A back plate carries the battery, controller and vest of a worn frame. It is fixed at its top to an upright aluminium tube 35 mm across, and needs a second hold 230 mm lower, which this part provides. Measured from the tube's axis, the plate's rear face is 20 mm forward and has two 4.5 mm holes, 21.5 mm to each side. A plain bearing slides inside the tube at this height, so the bore must stay smooth. Allow 200 N fore and aft for strap pull and jolts. The yearly need is 60.

A screw or pin through the tube would catch the bearing inside, so the block is a ring bonded round the outside. Its bore is 35.1 mm and its height 12. A load fore or aft bears on one half of the ring, whose projected area is 35 × 12 = 420 mm², so 200 N loads the adhesive with only 0.48 MPa.

In front the ring runs into a flat bar, 52 mm wide and 9 thick, whose face meets the plate. Two M4 threads go right through the bar, so the screws enter from the plate's side and need no nuts behind.

The shape is the same through its whole height, so it can be milled from 6061 plate in one outline. The corners between ring and bar have a 2.2 mm radius for the cutter.

The part in build123d (millimetres):

```python
"""Spine block."""

import math
from collections import namedtuple
from build123d import *

X, Y, Z = Vector(1, 0, 0), Vector(0, 1, 0), Vector(0, 0, 1)
CUT = Mode.SUBTRACT
Bore = namedtuple("Bore", "at along d depth kind blind lead pitch", defaults=("drill", False, 0, 0))
Tube = namedtuple("Tube", "d wall path radius holes", defaults=(0, ()))
SWING = (-20, 90)
FLEXION = (-30, 130)
ELBOW = (0, 130)
HIP_SPREAD = (-10, 30)
PITCH = {3: 0.5, 4: 0.7, 5: 0.8, 6: 1, 8: 1.25}
CLEAR = {3: 3.4, 4: 4.5, 5: 5.5, 6: 6.6}
LEAD = 0.4  # lead-in chamfers
TIGHT = 0.02  # holes for m6 dowels are reamed so much under size
GLUE = 0.1  # play of a tube in its bonded socket
BIG_TUBE = 25
TUBE = 20
THIN_TUBE = 14
INDEX_HOLE = 5.2
INDEX_THREAD = 9
TONGUE = 10
FORK_GAP = 12.2
FORK_W = 25
STOP_PIN = 4
BIG_STOP = 6
STOP_R = 10.5
SOCKET_PIN = 46
CRANK = (9, -15.6)  # the knee spring's pin, behind and below the axis
SWIVEL_T = 17.8
SWIVEL_STOP_R = 12
HEAD_H = 25
HEAD_PIN = 37
SWIVEL_DROP = HEAD_H / 2 + 1
PIVOT_D = 15
PIVOT_BOSS = 16
PIVOT_STOP_R = 15
SPINE_Y = 150
TEE_H = 25
STEM_FLOOR = 14
TEE_BOLTS = ((-27, 0), (27, 0), (0, 24))  # the last lies 30 deep in the socket, where the tube is hardly bent
SPINE_D = 30
SLIDER_D = 35
PELVIC_T = SPINE_D + 5
NECK_T = SLIDER_D + 5
KEY = (29, 12, 32)
KEY_BOLT = 8
BLOCK_H = 12
BLOCK_FOOT = 9
BLOCK_SCREW = 21.5
LINK_T, LINK_OUT, LINK_DROP = 13, 102, 36
HINGE_X, HINGE_Z, BRACKET_T, BRACKET_EYE = 15, 67, 8, (42, 42 + PIVOT_BOSS)  # the abduction hinge, behind the shoulder box
LUG_FRONT = BRACKET_EYE[1] + 1 - SPINE_Y
LINK_CLIP = (42, -38)
LOCK_R = 30
LOCK_ANGLE = -10
LOCK_NOSE = 12
UPPER_ARM_HOLES = range(82, 173, 10)
ELBOW_SCREWS = (140, 180)
ARM_T = 10
ARM_BACK = -10
ARM_FACE, ARM_X = ARM_BACK - ARM_T, ARM_BACK - ARM_T / 2
LAP_T = 8
ARM_CLIP_Z = sum(ELBOW_SCREWS) / 2
HUB_RECESS = 4.2
FLANGE_PCD = 32
FLANGE_PIN = 4
HUB_PIN = 58
RIB_X = 7
ARM_STOP_R, ARM_SLOT = 31.5, 80  # the slot for the links' stop pins reaches so many degrees each way from below
OUTPUT_X = -7.5
PILOT_X = 4.5
SPLINE_W = 7.5
SPLINE_PCD = 62
SPLINE_N = 12
CUP_DEEP = 21.3
CUP_PCD = 24
CUP_N = 8
CUP_X = 4
HOUSING_X = 9.5
MOTOR_PLATE_T = 3
SPOT_FACE = 1.3
SPLINE_X = CUP_X + CUP_DEEP
MOTOR_X = SPLINE_X + SPLINE_W
PLATE_TOP = MOTOR_X + MOTOR_PLATE_T
MOTOR_Z = 61.32
BOARD_X = 47.5
SENSOR_D = 5
SENSOR_FOOT = -7
BRAKE_X = 46
BRAKE_EAR = 21.5
MOUNT_PIN = 5
MOUNT_HOLES, MOUNT_PINS = [(y, HINGE_Z + z) for y in (-8, 8) for z in (-8, 8)], [(0, HINGE_Z + z) for z in (-11.5, 11.5)]
BOARD_HOLES = [(y, z) for z in (-20, 28) for y in (-22, 22)]
BRAKE_POSTS = [(s * BRAKE_EAR, MOTOR_Z) for s in (-1, 1)]
COVER_POSTS = [(s * BRAKE_EAR, 72) for s in (-1, 1)]  # the cover's other two screws are the board's lower ones
GLAND_Y = 24
GLAND_Z = 41
SPREAD_DROP, CROSS = 48, 44
ROD_END_SEAT = 26
STAY = (28, -40)
COLLAR_FACE = 16
COLLAR_SCREW = 21
KNEE_SPRING_Y = -21
HEEL_R = 42
PAD_PIN_HEAD = 13
PAD_PIN_FLAT = 3
PAD_PIN_SCREWS = (38, 47)
LUG_T = 4
STRUT_X = 40


def polar(r, angle):
    return r * math.cos(math.radians(angle)), r * math.sin(math.radians(angle))


def bolt_circle(pcd, count, start=0):
    return [polar(pcd / 2, start + 360 * k / count) for k in range(count)]


def stop_pins(ends):
    """The angles of a link's pins that meet the two ends of the base's slot at the ends of its range."""
    return sorted({ends[1] - 90 - ARM_SLOT, ends[0] - 90 + ARM_SLOT})


def tapped(at, along, d, depth, blind=False, pitch=0):
    return Bore(at, along, d, depth, "tap", blind, 0, pitch or PITCH[d])


def reamed(at, along, d, depth, blind=False):
    return Bore(at, along, d, depth, "ream", blind, d + 2 * LEAD)


def across(at, along, d, width):
    """A hole right through a tube or block of that width, about a point in its middle."""
    return Bore(Vector(at) - along * (width / 2), along, d, width)


def other_hand(shape):
    """The strip or tube mirrored in XZ."""
    flip = lambda v: Vector(Vector(v).X, -Vector(v).Y, Vector(v).Z)
    holes = [h._replace(at=flip(h.at), along=flip(h.along)) for h in shape.holes]
    return shape._replace(path=[(x, -y, *rest) for x, y, *rest in shape.path], holes=holes)


def tee_holes(thick):
    return [across((x, 0, z), Y, INDEX_HOLE, TEE_H if x else thick) for x, z in TEE_BOLTS]


def collar_holes(tube):
    return [Bore((COLLAR_FACE, 0, 0), -X, INDEX_HOLE, COLLAR_FACE), tapped((-tube / 2 - INDEX_THREAD, 0, 0), X, 5, INDEX_THREAD + 1), *(tapped((COLLAR_FACE, y, 0), -X, 4, 10) for y in (-COLLAR_SCREW, COLLAR_SCREW))]


def head_holes(bush):
    return [reamed((0, 0, -HEAD_H / 2), Z, bush, SWIVEL_T), across((-HEAD_PIN, 0, 0), Z, 4, TUBE + 4)]


def link_holes(ends):
    """The stop pins of either arm, and the screws and dowels of the output flange."""
    floor, thick = ARM_FACE + HUB_RECESS, OUTPUT_X - ARM_FACE - HUB_RECESS
    pins = [reamed((ARM_FACE, *polar(ARM_STOP_R, angle)), X, BIG_STOP - TIGHT, ARM_T) for a in stop_pins(ends) for angle in (a, 180 - a)]
    return pins + [Bore((floor, y, z), X, CLEAR[4], thick) for y, z in FLANGE_SCREWS] + [reamed((floor, y, z), X, FLANGE_PIN + TIGHT, thick) for y, z in FLANGE_PINS]


SPLINE_HOLES = bolt_circle(SPLINE_PCD, SPLINE_N)
CUP_HOLES = bolt_circle(CUP_PCD, CUP_N, 22.5)
FLANGE_PINS = bolt_circle(FLANGE_PCD, 2)
FLANGE_SCREWS = [spot for k, spot in enumerate(bolt_circle(FLANGE_PCD, CUP_N)) if k % 4]
SWING_STOP, SPREAD_STOP = polar(PIVOT_STOP_R, -sum(SWING) / 2), polar(STOP_R, 90 + sum(HIP_SPREAD) / 2)  # so that one slot serves both sides
LOCK_AT = Vector(LINK_OUT, LUG_FRONT + SWIVEL_T, -LINK_DROP) + Plane.XZ.from_local_coords(polar(LOCK_R, LOCK_ANGLE))
HOLES = {
    "Pelvic tee": tee_holes(PELVIC_T),
    "Neck tee": tee_holes(NECK_T),
    "Spine block": [tapped((s * BLOCK_SCREW, -NECK_T / 2, 0), Y, 4, BLOCK_FOOT) for s in (1, -1)],
    "Spine key": [across((0, 0, 0), -X, KEY_BOLT + 0.1, KEY[0])],
    "Spring seat": [across((0, 0, TEE_BOLTS[2][1] - STEM_FLOOR), Y, INDEX_HOLE, SPINE_D)],
    "Swing head": head_holes(PIVOT_D + 2),
    "Hip head": head_holes(12),
    "Shoulder link left": [tapped(LOCK_AT - Y * SWIVEL_T, Y, LOCK_NOSE, SWIVEL_T, pitch=1), reamed((0, 0, 0), -Z, PIVOT_D, PIVOT_BOSS), reamed((*SWING_STOP, 0), -Z, BIG_STOP - TIGHT, PIVOT_BOSS), reamed((LINK_OUT, LUG_FRONT, -LINK_DROP), Y, PIVOT_D + 2, SWIVEL_T), tapped((*LINK_CLIP, -LINK_T), Z, 4, LINK_T)],
    "Shoulder bracket left": [reamed((HINGE_X, 0, BRACKET_EYE[1]), -Z, PIVOT_D, PIVOT_BOSS), reamed((HINGE_X - PIVOT_STOP_R, 0, BRACKET_EYE[1]), -Z, BIG_STOP - TIGHT, 11, True)]
    + [Bore((0, z - HINGE_Z, y), -X, CLEAR[5], BRACKET_T) for y, z in MOUNT_HOLES] + [reamed((0, z - HINGE_Z, y), -X, MOUNT_PIN + TIGHT, BRACKET_T) for y, z in MOUNT_PINS],
    "Upper arm link": [tapped((ARM_FACE, 0, -z), X, 5, ARM_T) for z in UPPER_ARM_HOLES] + link_holes(FLEXION),
    "Elbow link": [Bore((0, y, z), -X, CLEAR[5], -ARM_BACK) for y, z in MOUNT_HOLES] + [reamed((0, y, z), -X, MOUNT_PIN + TIGHT, -ARM_BACK) for y, z in MOUNT_PINS]
    + [Bore((ARM_BACK + LAP_T, 0, z), -X, CLEAR[5], LAP_T) for z in ELBOW_SCREWS] + [tapped((ARM_BACK + LAP_T, 0, ARM_CLIP_Z), -X, 4, LAP_T)],
    "Forearm hub": [across((ARM_X, 0, -HUB_PIN), Y, 4, THIN_TUBE + 4), *link_holes(ELBOW)],
    "Drive base": [tapped((RIB_X, y, z), -X, 5, RIB_X) for y, z in MOUNT_HOLES] + [reamed((RIB_X, y, z), -X, MOUNT_PIN - TIGHT, RIB_X) for y, z in MOUNT_PINS]
    + [tapped((RIB_X, y, GLAND_Z), -X, 8, RIB_X, pitch=1) for y in (-GLAND_Y, GLAND_Y)] + [tapped((HOUSING_X, y, z), -X, 3, 5.8, True) for y, z in SPLINE_HOLES],
    "Gear housing": [Bore((SPLINE_X, y, z), -X, CLEAR[3], SPLINE_X - HOUSING_X) for y, z in SPLINE_HOLES],
    "Motor plate": [Bore((PLATE_TOP - SPOT_FACE, y, z), -X, CLEAR[3], MOTOR_PLATE_T - SPOT_FACE) for y, z in SPLINE_HOLES] + [tapped((BOARD_X, y, z), -X, 3, 6, True) for y, z in BOARD_HOLES + COVER_POSTS]
    + [tapped((BRAKE_X, y, z), -X, 3, 6, True) for y, z in BRAKE_POSTS],
    "Output shaft": [tapped((x, y, CUP_X), -Z, 5, CUP_X - OUTPUT_X) for x, y in CUP_HOLES] + [tapped((x, y, OUTPUT_X), Z, 4, CUP_X - OUTPUT_X) for x, y in FLANGE_SCREWS]
    + [reamed((x, y, OUTPUT_X), Z, FLANGE_PIN - TIGHT, 6.5, True) for x, y in FLANGE_PINS] + [reamed((0, 0, PILOT_X - 0.5), -Z, SENSOR_D + 0.03, PILOT_X - 0.5 - SENSOR_FOOT, True)],
    "Hip fork": [reamed((0, -FORK_W / 2, 0), Y, 8.02, FORK_W), reamed((SPREAD_STOP[0], -FORK_W / 2, SPREAD_STOP[1]), Y, STOP_PIN - TIGHT, FORK_W), tapped((0, 0, SPREAD_DROP - SWIVEL_DROP), -Z, 8, 16.5), reamed((SWIVEL_STOP_R, 0, SPREAD_DROP - SWIVEL_DROP), -Z, STOP_PIN - TIGHT, 8, True)],
    "Hip cross": [reamed((TONGUE / 2, 0, 0), -X, 10, TONGUE), reamed((0, TONGUE / 2, CROSS), -Y, 10, TONGUE)],
    "Leg fork": [reamed((FORK_W / 2, 0, 0), -X, 8.02, FORK_W), reamed((FORK_W / 2, 0, -STOP_R), -X, STOP_PIN - TIGHT, FORK_W), across((0, 0, -SOCKET_PIN), Y, 4, TUBE + 4),
                 *(tapped((FORK_W / 2, s * CRANK[0], CRANK[1]), -X, 4, (FORK_W - FORK_GAP) / 2) for s in (1, -1))],
    "Knee tongue": [reamed((TONGUE / 2, 0, 0), -X, 10, TONGUE), Bore((0, -BIG_TUBE / 2 - 2, SOCKET_PIN), Y, 4, BIG_TUBE + 11)],
    "Stay arm": [Bore((STAY[0], 0, s * CRANK[0]), -X, CLEAR[4], STAY[0] - FORK_W / 2) for s in (1, -1)],
    "Stay collar": [across((0, 0, 0), X, 4, BIG_TUBE + 7), tapped((FORK_W / 2, 0, KNEE_SPRING_Y), -X, 4, 10), tapped((STAY[0], 0, STAY[1] - 11), Z, 4, 7)],
    "Thigh collar": collar_holes(BIG_TUBE),
    "Shin collar": collar_holes(TUBE),
    "Pad pin": [tapped((-PAD_PIN_HEAD / 2, 0, 0), X, 5, PAD_PIN_HEAD), *(tapped((PAD_PIN_FLAT, 0, z), -X, 3, PAD_PIN_FLAT + 5) for z in PAD_PIN_SCREWS)],
    "Ball boss": [tapped((0, 0, -6), -Z, 8, 12)],
    "Heel pin": [tapped(Z * (s * HEEL_R), Z * -s, 5, 11, True) for s in (1, -1)],
    "Hip stem": [tapped((0, 0, -ROD_END_SEAT), -Z, 8, 20, True)],
    "Strut boss": [tapped((0, 0, STRUT_X - 5), -Z, 6, 13, True)],
    "Upper lug": [reamed((LUG_T / 2, 0, 0), -X, 6.02, LUG_T)],
    "Lower lug": [reamed((LUG_T / 2, 0, 0), -X, 8, LUG_T)],
}
HOLES |= {name.replace("left", "right"): other_hand(Tube(0, 0, (), 0, holes)).holes for name, holes in HOLES.items() if name.endswith("left")}


def toward(at, z, x=None):
    """The place at a point with z, and x if it matters, along these ways."""
    z = Vector(z).normalized()
    x = Vector(x) if x is not None else X if abs(z.X) < 0.9 else Z
    return Plane(Vector(at), x_dir=x - z * x.dot(z), z_dir=z).location


def outline(points, plane=Plane.XY):
    """A face within straight lines."""
    face = Face(Wire.make_polygon(points))
    return plane * (face if face.normal_at().Z > 0 else -face)


def lathe(points):
    """Half the section (radius, z) of a round piece."""
    return outline(points, Plane.XZ)


def drill_size(hole):
    """The drill that goes before a tap or reamer, and how deep its full diameter goes."""
    if hole.kind == "tap":
        return round(hole.d - hole.pitch + 0.01, 1), hole.depth + (3 * hole.pitch if hole.blind else 0)
    if hole.kind == "ream":
        return round(hole.d - (0.2 if hole.d < 13 else 0.5), 1), hole.depth + (1 if hole.blind else 0)
    return hole.d, hole.depth


def bores(holes):
    """What the drills, reamers and taps take away."""
    tools = []
    for hole in holes:
        r, (core, deep) = hole.d / 2, drill_size(hole)
        mouth = [(hole.lead / 2, 0), (r, hole.lead / 2 - r)] if hole.lead else [(r, 0)]
        floor = [(core / 2, hole.depth), (core / 2, deep), (0, deep + 0.3 * core)] if hole.blind else [(0, hole.depth)]
        section = lathe([(0, -0.2), (mouth[0][0], -0.2), *mouth[not hole.lead:], (r, hole.depth), *floor])
        tools.append(toward(hole.at, hole.along) * Solid.revolve(section, 360, Axis.Z))
    return tools


def seat(at, along, d, depth):
    """A flat-bottomed socket with its lead-in."""
    section = lathe([(0, 0), (d / 2 + LEAD, 0), (d / 2, LEAD), (d / 2, depth), (0, depth)])
    return toward(at, along) * Solid.revolve(section, 360, Axis.Z)


with BuildPart() as part:  # bonded round the tube, which stays undrilled here
    with BuildSketch() as plan:
        Circle(NECK_T / 2 - 0.5)
        with Locations((0, (BLOCK_FOOT - NECK_T) / 2)):
            Rectangle(2 * BLOCK_SCREW + 9, BLOCK_FOOT)
        fillet([v for v in plan.vertices() if abs(v.Y + NECK_T / 2 - BLOCK_FOOT) < 0.01 and abs(v.X) < BLOCK_SCREW], 2.2)
    extrude(amount=BLOCK_H / 2, both=True)
    add(seat(Z * (BLOCK_H / 2), -Z, SLIDER_D + GLUE, BLOCK_H), mode=CUT)
    add(bores(HOLES["Spine block"]), mode=CUT)

result = part.part
```
